This arm of a fork carries a robot's leg on the output of its hip roll drive. It takes the drive's whole 145 N m into the leg's bridge.

- Datum: output flange face, on the joint axis; the leg runs down.
- Flange: 28 mm pilot 1.5 high, eight M5 threads on 42 mm, the first 22.5° from straight up, and a 4 mm dowel straight up at 21 mm.
- The drive's fixed wall stands 2 mm ahead of the flange, with a 62 mm opening. A trim ring, 88 to 95 mm across, stands 0.5 mm further out.
- Bridge: side face 3 mm ahead of the flange, M5 threads 66 mm below the axis at ±10 and ±23 mm, and a ledge 77 mm below the axis.
- A 4.8 mm cable leaves the flange's centre and must reach the bridge's side 62 mm below, held on its way.
- 600 a year.

The cheek is an 11 mm plate of 7075-T6, milled on both sides: every feature faces one way or the other. It is 66 mm wide with a round top.

A 53 mm boss reaches back 3 mm through the wall's opening to the flange. That leaves the plate 1 mm clear of the wall and 0.5 mm clear of the trim ring. Eight M5 heads sink 7 mm deep, so nothing stands out.

The weakest section runs through the lower row of screw holes, where the whole 145 N m would give about 30 MPa. At the bottom the plate's end rests on the bridge's ledge, so the torque doesn't depend on the four M5 screws alone.

The cable lies in a groove 5.5 mm wide and deep, between two screw heads. An 11 mm pocket 37 mm below the axis takes a rubber clip, and a slot at the lower end leads the cable through.

The model, in CadQuery:

```python
"""Hip drive cheek. Z is the joint's axis and points away from the drive; the output flange's face lies at z = 2, and the leg runs along -Y."""

import cadquery as cq

main_bearing = (50, 66, 8)  # bore, outside, width
output = (5, 8, 42)  # output screws: thread, count, circle
dowel = 4
pilot = 28  # spigot on the output flange
wall = 4  # of the link that the housing is screwed to

FLANGE_PROUD = 2
LEAD_IN = 0.5
CLEARANCE = {5: 5.5}
CAP_HEAD = {5: 8.5}  # ISO 4762
GAP = 1  # between links that turn on each other
CABLE_GROOVE = 5.5
CLIP_D = 11
OUTPUT_GRIP = 7

radius = 33
length = 77
width = 66  # at the end
thick = 11
screws = ((10, 66), (23, 66))  # M5, into the piece between the cheeks: (x, distance from the axis)
cable = 62  # where the lead goes in through the driven cheek
CHEEK_HEADS = 5.2

inner = wall + GAP
outer = inner + thick

part = (
    cq.Workplane("XY", origin=(0, 0, inner))
    .moveTo(-radius, 0)
    .lineTo(-width / 2, -length)
    .lineTo(width / 2, -length)
    .lineTo(radius, 0)
    .threePointArc((0, radius), (-radius, 0))
    .close()
    .extrude(thick)
    .edges("|Z and <Y")
    .fillet(5)
    .faces(">Z")
    .edges()
    .fillet(4)
)

# Reaches through the front wall of the link before, to the output flange.
output_boss = (
    cq.Workplane("XY", origin=(0, 0, FLANGE_PROUD))
    .circle(main_bearing[0] / 2 + 1.5)
    .extrude(inner - FLANGE_PROUD)
)
part = part.union(output_boss)

# Pilot bore with a lead-in
part = (
    part.faces(">Z")
    .workplane(origin=(0, 0, 0))
    .tag("outer")
    .hole(pilot)
    .faces("<Z")
    .edges(cq.selectors.RadiusNthSelector(0))
    .chamfer(LEAD_IN)
)

# Screw holes and dowel hole over the output flange
thread, count, d = output
part = (
    part.workplaneFromTagged("outer")
    .polarArray(d / 2, 90 + 180 / count, 360, count)
    .cboreHole(CLEARANCE[thread], CAP_HEAD[thread] + 0.5, outer - FLANGE_PROUD - OUTPUT_GRIP)
    .workplaneFromTagged("outer")
    .pushPoints([(0, d / 2)])
    .hole(dowel + 0.02)
)

# Holes for the cap screws at the end
part = (
    part.workplaneFromTagged("outer")
    .pushPoints([(way * x, -y) for x, y in screws for way in (1, -1)])
    .cboreHole(CLEARANCE[5], CAP_HEAD[5] + 0.5, CHEEK_HEADS)
)

# Clip seat, cable groove and the lead's way in
part = (
    part.workplaneFromTagged("outer")
    .center(0, -0.6 * cable)
    .circle(CLIP_D / 2)
    .cutBlind(-CABLE_GROOVE)
    .workplaneFromTagged("outer")
    .center(0, -(cable + 1) / 2)
    .slot2D(cable + 1 + CABLE_GROOVE, CABLE_GROOVE, 90)
    .cutBlind(-CABLE_GROOVE)
    .workplaneFromTagged("outer")
    .center(0, -(cable - 4))
    .slot2D(10 + CABLE_GROOVE, CABLE_GROOVE, 90)
    .cutBlind(-thick)
)

result = part
```
